A roller table stands on four square tube legs, and its aluminium side rails are screwed down on top of them. This part closes the leg and carries the rail.

From the leg's centre line: the leg is 50 x 50 mm steel tube. The rail's lower flange is 40 mm wide and runs past from 10 mm on the inner side to 30 mm on the outer side. It has M6 threads 14 mm to the outer side, 42 mm before and behind the centre line along the rail. The screws go in from below, with heads 10 mm across, and a fitter must reach them with a key beside the leg.

Take 1 kN down on one leg, from a 100 kg carton and its share of the table. 600 a year.

The screws have to stand outside the leg to be reached, so the head is a plate longer than the tube: 110 mm along the rail and 60 mm across, in S235 that welds to the leg. A screw head at 42 mm keeps 12 mm of free space to the tube's wall for the key.

Across the rail the plate reaches 30 mm to each side. On the outer side it ends flush with the flange, and on the inner side it leaves a ledge round the tube for the weld.

It is laser-cut from 10 mm plate with two 6.6 mm holes. If the whole 1 kN came down at one screw, 17 mm from the tube, the stress would be about 17 MPa. The corners are rounded to 4 mm and the plate is tumbled, as people walk past it.

The model, in CadQuery:

```python
"""Leg head."""

import cadquery as cq


def grid(xs, ys):
    return [(x, y) for x in xs for y in ys]


def both(value):
    return -value, value


CLEAR = {3: 3.4, 4: 4.5, 5: 5.5, 6: 6.6, 8: 9, 10: 11, 12: 13.5, 16: 17.5, 20: 22}
LEG = 50
LEG_X = 405
LEG_PLATE_T = 10
SIDE_X = 395
SIDE_LINE = 24
LEG_SCREWS = grid((SIDE_X + SIDE_LINE - LEG_X,), both(42))


result = (
    cq.Workplane("XY")
    .rect(LEG + 10, 110)
    .extrude(LEG_PLATE_T)
    .edges("|Z")
    .fillet(4)
    .pushPoints(LEG_SCREWS)
    .circle(CLEAR[6] / 2)
    .cutThruAll()
)
```
